Radial wall that ties a satellite's central cylinder to both decks. Radii count from the spin axis, heights from the aft joint.

- Cylinder: 880 mm outside, M5 threads at heights 300, 605 and 910. Its end flanges are 970 across and 12 thick, against the decks.
- Decks: faces at 175 and 1,035, M5 threads at radii 540 and 800. All threads lie on one radial line. Allow 1 mm for a shim at the top.
- A corner post limits it to radius 870.
- A harness, 35 wide and 105 high, passes at radius 516, height 860; a 6 mm fuel line at radius 470, height 700.
- Two of the four carry a damper ring, 240 mean diameter, centred at radius 690, height 605. Its clamps take M4 screws 19 mm above and below heights 485 and 725.
- Launch load: 6 kN of vertical shear.
- Eight a year.

This is a shear wall with flanges on three sides, so I cut it from 3 mm sheet and bend three lips on a brake. 5052-H32 takes the 4 mm inside bends without cracking. Milling it from plate would waste nearly all of the plate.

The lips are 36 mm wide and put the screws 22 mm from the sheet's face, on the radial line. The three cylinder screws share 6 kN: 2,000 N / (5 × 3 mm) = 133 MPa of bearing, below the sheet's yield.

The inner corners are notched 40 mm high out to radius 500, which clears the 970 mm flanges. Three 190 mm windows take 0.7 kg off. The section through them and the damper's holes still has 271 × 3 mm of metal, or 7 MPa in shear. The damper's screw holes fall in the strips between the windows, with just under 4 mm of sheet left beside the tightest.

The harness gets a 70 by 150 mm window with room for a lining. All four webs carry the damper holes, so there is one pattern.

CAD program (CadQuery, mm):

```python
"""Web. A radial shear web in the plane y = 0, with lips toward +y that are screwed to both decks and the cylinder."""

import cadquery as cq

DECK_T = 25
RING_H = 150
BUS_H = 910
AFT_Z, FORWARD_Z = RING_H, RING_H + BUS_H  # outer faces of the decks
BAY_H, MID_Z = BUS_H - 2 * DECK_T, RING_H + BUS_H / 2
CYLINDER_D = 880
SHIM_T = 1
WEB_T = 3
WEB_BEND = 4
WEB_LIP = 36
WEB_R0, WEB_R1, WEB_NOTCH, WEB_SCREW_Y = 500, 850, 40, 22
WEB_SCREW_R, WEB_WINDOW_R, WEB_WINDOW_D, WEB_WINDOW_Z = (540, 800), 690, 190, (330, 605, 880)
LOOM_R, LOOM_Z, LOOM_W, LOOM_H = 522, 850, 70, 150  # the harness ring and its window in each web
POST_SCREW_Z = (300, MID_Z, 910)
CLEAR = {3: 3.4, 4: 4.5, 5: 5.5, 6: 6.6, 8: 9}  # ISO 273 clearance holes
STANDOFF_H = 30
LINE_HOLE = 16
OUTER_LINE_R = CYLINDER_D / 2 + STANDOFF_H
FEED_Z = 700
HOOP_R = 120
SADDLE_FEET = [(0, -19), (0, 19)]
WEB_FEET = [(r, WEB_SCREW_Y) for r in WEB_SCREW_R]
SADDLE_AT = [(WEB_WINDOW_R, WEB_WINDOW_Z[1] + s * HOOP_R) for s in (-1, 1)]


low, high, inner, bend = AFT_Z + DECK_T, FORWARD_Z - DECK_T - SHIM_T, CYLINDER_D / 2, WEB_BEND + WEB_T
middle = (low + high) / 2

channel = (
    cq.Workplane("XY", origin=(WEB_R0, 0, low))
    .box(WEB_R1 - WEB_R0, WEB_LIP, high - low, centered=False)
    .edges("|X and <Y")
    .fillet(bend)
)
hollow = (
    cq.Workplane("XY", origin=(WEB_R0, WEB_T, low + WEB_T))
    .box(WEB_R1 - WEB_R0, WEB_LIP - WEB_T, high - low - 2 * WEB_T, centered=False)
    .edges("|X and <Y")
    .fillet(WEB_BEND)
)

lip = [(WEB_R0, 0), (WEB_R0, WEB_T), (inner + WEB_T, WEB_T), (inner + WEB_T, WEB_LIP), (inner, WEB_LIP), (inner, 0)]
cylinder_lip = (
    cq.Workplane("XY", origin=(0, 0, low + WEB_NOTCH))
    .polyline(lip)
    .close()
    .extrude(high - low - 2 * WEB_NOTCH)
    .edges(cq.selectors.NearestToPointSelector((*lip[2], middle)))
    .fillet(WEB_BEND)
    .edges(cq.selectors.NearestToPointSelector((*lip[5], middle)))
    .fillet(bend)
)

loom_window = (
    cq.Workplane("XZ", origin=(LOOM_R, 0, LOOM_Z))
    .rect(LOOM_W, LOOM_H)
    .extrude(-WEB_T)
    .edges("|Y")
    .fillet(15)
)

web_face = cq.Workplane("XZ")
deck_face = cq.Workplane("XY", origin=(0, 0, high))
cylinder_face = cq.Workplane("YZ", origin=(inner, 0, 0))

result = (
    channel.cut(hollow)
    .union(cylinder_lip)
    .cut(loom_window)
    .copyWorkplane(web_face)
    .pushPoints([(WEB_WINDOW_R, z) for z in WEB_WINDOW_Z])
    .circle(WEB_WINDOW_D / 2)
    .cutBlind(-WEB_T)
    .copyWorkplane(web_face)
    .pushPoints([(OUTER_LINE_R, FEED_Z)])
    .circle(LINE_HOLE / 2)
    .cutBlind(-WEB_T)
    .copyWorkplane(web_face)
    .pushPoints([(x, z + dz) for x, z in SADDLE_AT for _, dz in SADDLE_FEET])
    .circle(CLEAR[4] / 2)
    .cutBlind(-WEB_T)
    .copyWorkplane(deck_face)
    .pushPoints(WEB_FEET)
    .circle(CLEAR[5] / 2)
    .cutBlind(-BAY_H)
    .copyWorkplane(cylinder_face)
    .pushPoints([(WEB_SCREW_Y, z) for z in POST_SCREW_Z])
    .circle(CLEAR[5] / 2)
    .cutBlind(WEB_T)
)
```
